Please design the walkway that covers the side deck of our 1:50 crane model. One goes on each side, so 6,000 a year, and one part should serve both.

Datum: deck top, carrier centre line, middle of the deck's length. The deck is 232 mm long and 1.5 mm thick, and its outer edge is 29.5 mm from the centre line. A raised middle starts at 19 mm.

The right deck has four pegs, 1.1 mm in diameter and 1 mm high. Two stand 27.8 mm out, at 8 and 45 mm ahead of the middle. Two stand 22.4 mm out, at 17.5 and 26.5 mm ahead. On the left the deck is plain. There a ladder and a step plate come down from above with 1.1 mm pegs, 0.9 mm long, at the same places once the part is turned half round.

It should look like bare metal decking and take finger pressure.

A strip of one section, 232 mm long, that must look like metal is a job for an aluminium extrusion. It is sawn to length, drilled in a jig and left unpainted, which keeps the bare-metal look.

The section is an L. A 1 mm sheet lies on the deck from 19.2 to 30.6 mm, 0.2 mm clear of the raised middle. A 1 mm lip hangs 1.5 mm down over the deck's edge with a 0.1 mm gap for glue, so it hides the edge and lines the strip up along its whole length.

Four 1.2 mm holes go right through. On the right they drop over the deck's pegs, which end flush with the 1 mm sheet. Turned half round for the left, the same holes take the pegs of ladder and step plate. One drilling pattern therefore serves both sides.

The model, in CadQuery:

```python
"""Walkway, as it lies on the right deck.

x runs rearward from the middle of the deck's length, y to the right from the carrier's centre line.
z runs up from 41.5 mm below the deck's top, so the sheet's underside is at z = 41.5.
"""

import cadquery as cq

GLUE = 0.1
PEG = 1.1
HALF = 29.5
DECK_Z = 40
PLATE = 1.5
DECK_FRONT = -12.5
DECK_END = 219.5
RAISED = 19
WALK_T = 1
WALK_END = 30.5
WALK_Z = DECK_Z + PLATE + WALK_T
END_RUNG = 1.5
DECK_LADDER_AT, DECK_LADDER_L, STEP_PLATE_AT = (110, -27.8), 40, (118, -22.4)
STEP_PLATE_PEGS = (3, 12)

WALK_L, WALK_MID = DECK_END - DECK_FRONT, (DECK_FRONT + DECK_END) / 2
WALK_PEGS = [
    (WALK_MID - x0 - x, -y)
    for (x0, y), xs in (
        (DECK_LADDER_AT, (END_RUNG, DECK_LADDER_L - END_RUNG)),
        (STEP_PLATE_AT, STEP_PLATE_PEGS),
    )
    for x in xs
]
WALKWAY = [
    (RAISED + 0.2, DECK_Z + PLATE),
    (HALF + GLUE, DECK_Z + PLATE),
    (HALF + GLUE, DECK_Z),
    (WALK_END + GLUE, DECK_Z),
    (WALK_END + GLUE, WALK_Z),
    (RAISED + 0.2, WALK_Z),
]

result = (
    cq.Workplane("YZ")
    .polyline(WALKWAY)
    .close()
    .extrude(WALK_L / 2, both=True)
    .copyWorkplane(cq.Workplane("XY", origin=(0, 0, WALK_Z)))
    .pushPoints(WALK_PEGS)
    .hole(PEG + GLUE)
)
```
